Between a flat 500 W heater, Ø119 mm and up to 380 °C, and the 0.8 mm stainless cover of a laboratory hotplate, lined with 0.25 mm graphite foil, a part is needed that evens out the heat and holds two temperature sensors. From the plate's axis, seven Ø4 mm studs pass through it, one in the centre and six at 48 mm radius at 30°, 90° and so on, each with a Ø5.5 mm flange that reaches 0.75 mm into its upper side; the sensors screw in from below at the same radius, at 0° and 60°, with M3 threads 2.5 mm long. The studs squeeze the stack with 1.47 kN, a pan of 121.8 mm bore surrounds the part's lower edge, a stirring magnet turns below so height costs field, and we make 5,000 hotplates a year.

Heat has to travel sideways here, because the thin stainless cover hardly spreads it. A 3 mm disc of aluminium 3003 carries about (3 × 160) / (0.8 × 16) = 37.5 times as much sideways as the cover does, and it lets the magnet's field through. The same 3 mm gives the sensors' 2.5 mm threads full depth without their tips reaching the upper face.

The disc is blanked and pierced in one stroke, then faced on both sides, since any hollow would leave a hot spot on the heater. The clamping pressure is only about 0.13 MPa, which soft, hot aluminium can stand.

At Ø120 mm it covers the whole heater. It leaves 0.9 mm to the pan, and heating by 320 K takes 23e-6 × 320 × 60 = 0.44 mm of that. The stud holes are Ø6.5 mm: holes made for the 4 mm shanks would land on the flanges and hold the disc off the cover.

The model, in build123d:

```python
"""Heat spreader."""

from math import cos, radians, sin
from build123d import *

UP = (Align.CENTER, Align.CENTER, Align.MIN)
TAP_DRILL = {3: 2.5, 4: 3.3, 5: 4.2, 6: 5, 10: 8.5}


def polar(radius, angle, centre=(0, 0)):
    return centre[0] + radius * cos(radians(angle)), centre[1] + radius * sin(radians(angle))


BOLT_R = 48
STUD_ANGLES = (90, 210, 330)
STUDS, SHORT_STUDS = [polar(BOLT_R, a) for a in STUD_ANGLES], [(0, 0), *[polar(BOLT_R, a + 60) for a in STUD_ANGLES]]
CLAMPS = STUDS + SHORT_STUDS
LEADS = [polar(BOLT_R, a) for a in (0, 60, 180)]
SPREADER_D = 120
SPREADER_T = 3


def tap(holes):
    for mouth, way, thread, length, depth in holes:
        with Locations(Plane(mouth, z_dir=way)):
            Cylinder(thread / 2, length, align=UP, mode=Mode.SUBTRACT)
            Cylinder(TAP_DRILL[thread] / 2, depth, align=UP, mode=Mode.SUBTRACT)


def pierce(holes):
    for points, d in holes:
        with Locations(*points):
            Cylinder(d / 2, 40, mode=Mode.SUBTRACT)


def disc(d, thickness, holes):
    with BuildPart() as blank:
        Cylinder(d / 2, thickness, align=UP)
        pierce(holes)
    return blank.part


SPREADER_HOLES, SPREADER_TAPS = [(CLAMPS, 6.5)], [((*p, 0), (0, 0, 1), 3, SPREADER_T + 1, SPREADER_T + 2) for p in LEADS[:2]]

with BuildPart() as spreader:
    add(disc(SPREADER_D, SPREADER_T, SPREADER_HOLES))
    tap(SPREADER_TAPS)

result = spreader.part
```
